- A sunken cargo deck at the stern of an uncrewed vessel: it carries 250 kg of lashed payload and may fill with sea water.
- Datum: floor level at the forward bulkhead, on the centreline. The after bulkhead stands at 2,225 mm, the deck 290 mm up, the hull's sides 710 mm out.
- Frames under the floor at 1,250, 1,480, 1,650, 1,820 and 1,990 mm.
- A hatch trunk, 796 × 896 mm inside with 4 mm walls, stands on the floor, centred at 530 mm.
- A 50 mm filler pipe comes up at 1,160 mm. Two M20 air pipes stand 450 and 560 mm to port, at 140 mm.
- M10 lashing eyes: 560 mm to each side, at 1,350 and 2,050 mm.
- Two drain ports in the after bulkhead, level with the floor, reach 521 mm out.
- Yearly need: six.

Water will stand in this part, so I want no weld along its lower corners. One 4 mm sheet of 5052-H32, laser-cut with all its holes and folded up twice, gives floor and both sides together. The inside radius is 6 mm. The ends stay open, because the two bulkheads close them.

It is 1,290 mm wide inside. That takes in both drain ports and leaves 61 mm to the hull's sides. The sides rise the full 290 mm to the deck.

Brim-full, the floor carries 2.9 kPa. Among the frames, where the payload is lashed, the widest strip without support lies behind the last one and spans 235 mm. There the water makes the plate bear about 2.9 × 10⁻³ × 235² / 12 / 2.67 = 5 MPa.

The hatchway is 776 × 876 mm, 10 mm smaller all round than the trunk, so the trunk's walls stand on solid floor and can be welded. The holes are 50.1 mm for the filler, 22 for the air pipes and 11 for the eyes.

CAD program (OpenSCAD, mm):

```openscad
// Well. x runs to port, y aft and z up; the datum, floor level at the forward bulkhead on the centreline, lies at (0, 3850, 960).

$fn = 96;

SKIN = 4;
WEB = 5;  // frames and bulkheads
CLEAR_10 = 11;  // ISO 273
EASY = 0.1;
DECK = 1250;
FOLD = 6;
FAIRING_FRONT = 6080;
WELL_HALF = 645;
WELL_FLOOR = 960;
WELL_TOP = 1500;
FRAMES = [900, 1554, 2656, 3850, 5100, FAIRING_FRONT];  // their after faces
PIPE_D = 50;
AIR_PIPES = [[450, 3990], [560, 3990]];
WELL_EYES = [[560, 5200], [560, 5900]];  // the payload is lashed to these
FITTING_HOLE = 22;
AFT_HATCH_Y = 4380;
AFT_HATCH = [776, 876];
FILLER_PIPE_Y = 5010;

// The moulded section of the well, grown all round.
module section(grow = 0) {
    offset(r = FOLD + grow)
        translate([-WELL_HALF + FOLD, WELL_FLOOR + FOLD])
            square([2 * (WELL_HALF - FOLD), WELL_TOP - WELL_FLOOR - FOLD]);
}

// One plate, folded up at both sides and open at the deck.
module plating() {
    front = FRAMES[3];
    back = FRAMES[5] - WEB;
    translate([0, back, 0])
        rotate([90, 0, 0])
            linear_extrude(back - front)
                intersection() {
                    difference() {
                        section(SKIN);
                        section();
                    }
                    translate([-WELL_HALF - 2 * SKIN, 0])
                        square([2 * (WELL_HALF + 2 * SKIN), DECK]);
                }
}

// What a round hole takes out of the floor.
module punch(at, d, reach = 25) {
    translate([at.x, at.y, WELL_FLOOR])
        cylinder(d = d, h = 2 * reach, center = true);
}

// What a square-cornered opening takes out of the floor.
module slab(at, size, reach = 25) {
    translate([at.x, at.y, WELL_FLOOR])
        cube([size.x, size.y, 2 * reach], center = true);
}

difference() {
    plating();

    slab([0, AFT_HATCH_Y], AFT_HATCH);

    for (at = AIR_PIPES)
        punch(at, FITTING_HOLE);

    for (at = WELL_EYES, side = [1, -1])
        punch([side * at.x, at.y], CLEAR_10);

    punch([0, FILLER_PIPE_Y], PIPE_D + EASY);
}
```
